We need the front of a round keypad that closes the end of a robot's wrist. Measure from the wrist's end face, plus outward.

- The wrist has a 61 mm bore, 21.5 mm deep, in an end face 69 mm across. Two opposite M3 screws come in radially at −15, in line with two of the keys.
- A silicone key mat, 54.4 mm across, lies with its front at +0.5. Its keys rise to +4: a round rocker of 31 mm, and four arcs from radius 18 to 26.5, parted by 6.4 mm gaps on the diagonals. In these gaps four 5.2 mm holes pass through the mat, on a 44 mm circle, and round them it stands on the board.
- The circuit board, also 54.4 mm across, has its front at −5.6, and four 2.7 mm holes on a 44 mm circle, on the diagonals.

Thumbs press with up to 50 N. Greenhouse air, wet gloves. Stay within 72 mm across and 5 mm proud. 20 a year.

The piece has to locate three things at once: wrist, mat and board. One resin print does it, and 20 a year would not repay a mould.

A 69 mm face, 3 mm proud with a bevelled rim, covers the joint. Behind it a 60.6 mm skirt enters the bore with 0.2 mm a side. The skirt's inside is 55 mm, which leaves a 2.8 mm wall and 0.3 mm round mat and board. Two 4.1 mm holes through it take glued-in M3 inserts for the radial screws, since threads in resin would wear.

The key openings are 0.4 mm larger all round than the keys. That leaves a ring only 1.7 mm wide between rocker and arcs, held by four 5.6 mm webs. Behind each web stands a 5 mm post down to the board, with a 1.7 mm hole for a tapping screw. The posts thus stand clear of the keys, and the board backs the mat against a thumb.

The mat is sealed in with neutral-cure silicone, to keep water from wet gloves off the board. It reaches only 0.3 mm past the arcs' openings, its post holes lie 0.2 mm from them, and nothing presses its rim against the face, so unsealed it would let water run round it or down the posts. Each post gets a thin smear as the mat goes on, then a 1 mm bead from behind joins the mat's rim to the skirt all round. Meanwhile the piece lies face down on a ring round the keys, which stand 1 mm proud and would otherwise lift the mat. The board goes in once the silicone has cured. The bead stays soft, so the keys still move, but a worn mat is replaced together with this piece.

CAD program (OpenSCAD, mm):

```openscad
/* Keypad bezel. Z = 0 is its front, 3 mm out from the wrist's end face; the top key lies toward -X. */

$fn = 180;
eps = 0.01;

SIDES = [-1, 1];
KEYPAD_D = 69;
KEYPAD_LIP = 3;
KEYPAD_SEAT = 61;
KEYPAD_SKIRT = 24;
KEYPAD_SCREW = 18;
KEY_R = 26.5;
KEY_WEB = 6.4;
KEY_SEAM = 0.6;
KEYPAD_BORE = 55;
KEYPAD_TOP = 2.5;
KEYPAD_BOARD_Z = -8.6;
KEYPAD_POSTS = 44;
INSERT_D = 4;

// Places its children around a pitch circle.
module circle_of(pcd, count, z, start = 0) {
    for (k = [0 : count - 1])
        rotate([0, 0, start + 360 * k / count])
            translate([pcd / 2, 0, z])
                children();
}

// A round piece from (diameter, z) corners.
module turned(points) {
    rotate_extrude()
        polygon([for (p = points) [p[0] / 2, p[1]]]);
}

// A drilled hole with its pointed end, down from z = 0.
module drill(d, depth) {
    turned([[0, 0.2], [d, 0.2], [d, -depth], [0, -depth - 0.3 * d]]);
}

// A round rocker inside four arc keys.
module keys(gap = 0) {
    offset(r = 1.5) offset(delta = -1.5)
        difference() {
            circle(KEY_R + gap);
            circle(18 - gap);
            for (angle = [45, -45])
                rotate(angle)
                    square([KEYPAD_D, KEY_WEB - 2 * gap], center = true);
        }
    circle(15.5 + gap);
}

module keypad_bezel() {
    difference() {
        union() {
            difference() {
                turned([
                    [0, 0], [KEYPAD_D - 4, 0], [KEYPAD_D, -1.5], [KEYPAD_D, -KEYPAD_LIP],
                    [KEYPAD_SEAT - 0.4, -KEYPAD_LIP], [KEYPAD_SEAT - 0.4, 1 - KEYPAD_SKIRT],
                    [KEYPAD_SEAT - 2, -KEYPAD_SKIRT], [KEYPAD_BORE, -KEYPAD_SKIRT],
                    [KEYPAD_BORE, -KEYPAD_TOP], [0, -KEYPAD_TOP]
                ]);

                translate([0, 0, -KEYPAD_TOP - eps])
                    linear_extrude(KEYPAD_TOP + 2 * eps)
                        keys(0.4);

                // the top key's seams run on to the rim
                for (side = SIDES)
                    rotate([0, 0, side * 135])
                        translate([KEY_R - 4, side * KEY_WEB / 2 - KEY_SEAM / 2, -KEY_SEAM])
                            cube([KEYPAD_D / 4, KEY_SEAM, KEY_SEAM + eps]);
            }

            // the key mat is sealed to them and to the skirt with silicone
            circle_of(KEYPAD_POSTS, 4, KEYPAD_BOARD_Z, 45)
                cylinder(d = 5, h = -KEYPAD_BOARD_Z - 1);
        }

        circle_of(KEYPAD_POSTS, 4, KEYPAD_BOARD_Z, 45)
            rotate([180, 0, 0])
                drill(1.7, 5.4);

        circle_of(KEYPAD_SEAT, 2, -KEYPAD_SCREW, 90)
            rotate([0, 90, 0])
                drill(INSERT_D + 0.1, 4);
    }
}

keypad_bezel();
```
